- Side arm of a robot's vacuum tool: a clamp holds it anywhere along its length, and a swivelling head sits on its outer end.
- Datum: the shoulder that the head bears on.
- Head, outside the datum: 25 mm across, with a 16 mm centring bore 10.5 mm deep. An M10 screw along the axis has its tip 7.5 mm behind the datum and is tightened to 25 N m.
- Clamp: bore 25 E8, 25 mm wide, its centre up to 235 mm behind the datum.
- Load: 50 N down and 30 N sideways, 22 mm outside the datum, with 9 N m of twist.
- The robot swings it, so mass far out costs most: 0.25 kg at most.
- 120 pieces a year.

The clamp's bore asks for 25 mm bright bar, used as drawn. A solid 250 mm bar weighs 0.33 kg, over the limit, so a 19 mm bore runs 190 mm in from the inner end. It takes out 0.15 kg and leaves a 3 mm wall. The bore costs a third of the stiffness: 50 N at full reach bends the arm about 0.3 mm, where a solid one would bend 0.2 mm, and the stress is near 14 MPa.

The outer end stays solid for the head's screw. Its M10 thread is 22 mm deep from the spigot's face, and the screw engages 17.5 mm of it. A turned spigot, 15.95 mm by 10 mm, centres the head and stops short of its bore's floor, so the head seats on the shoulder, where friction locks it.

At 250 mm the clamp still has its full 25 mm of grip at 235 mm. Material is 6061-T6. The clamp's pinch on the thin wall needs a trial for dents.

The part in OpenSCAD (millimetres):

```openscad
// Arm.

$fn = 96;

LEAD = 0.5;  // lead-in chamfer of bores, pins and spigots
BREAK = 0.3;  // lead-in chamfer of small bores
PLAY = 0.05;  // running clearance, off the shaft
POINT = 118;  // drill point angle
M10 = [10, 1.5, 8.5];
BAR_D = 25;
BAR_CHAMFER = 0.8;
END_TAP = 22;  // M10 in the bar's end
END_DRILL = 27;
ARM_L = 250;
SPIGOT_D = 16;  // centres the swivel head
SPIGOT_L = 10;
ARM_BORE = 19;  // lightening bore
ARM_BORE_L = 190;
eps = 0.01;  // overlap of cutters past the faces they open

// Length of a twist drill's point.
function point_l(d) = d / 2 / tan(POINT / 2);

// A solid of revolution about Z from [radius, z] corners.
module revolved(outline) {
    rotate_extrude() polygon(outline);
}

// A flat-bottomed bore with a lead-in.
module seat(d, depth, lead = LEAD) {
    revolved([
        [0, eps], [d / 2 + lead, eps], [d / 2 + lead, 0],
        [d / 2, -lead], [d / 2, -depth], [0, -depth]
    ]);
}

module drilled(d, depth) {
    revolved([[0, eps], [d / 2, eps], [d / 2, -depth], [0, -depth - point_l(d)]]);
}

module tapped(thread, length, depth) {
    r = thread[0] / 2;
    core = thread[2];
    revolved([
        [0, eps], [r + BREAK, eps], [r + BREAK, 0],
        [r, -BREAK], [r, -length],
        [core / 2, -length], [core / 2, -depth], [0, -depth - point_l(core)]
    ]);
}

// The chamfered bar with its spigot on top.
module bar() {
    r = BAR_D / 2;
    spigot_r = (SPIGOT_D - PLAY) / 2;
    revolved([
        [0, -ARM_L], [r - BAR_CHAMFER, -ARM_L], [r, -ARM_L + BAR_CHAMFER],
        [r, -BAR_CHAMFER], [r - BAR_CHAMFER, 0],
        [spigot_r, 0], [spigot_r, SPIGOT_L - LEAD],
        [spigot_r - LEAD, SPIGOT_L], [0, SPIGOT_L]
    ]);
}

module arm() {
    difference() {
        bar();
        translate([0, 0, SPIGOT_L]) tapped(M10, END_TAP, END_DRILL);
        translate([0, 0, -ARM_L]) rotate([180, 0, 0]) {
            drilled(ARM_BORE, ARM_BORE_L);
            seat(ARM_BORE, 2 * LEAD);
        }
    }
}

arm();
```
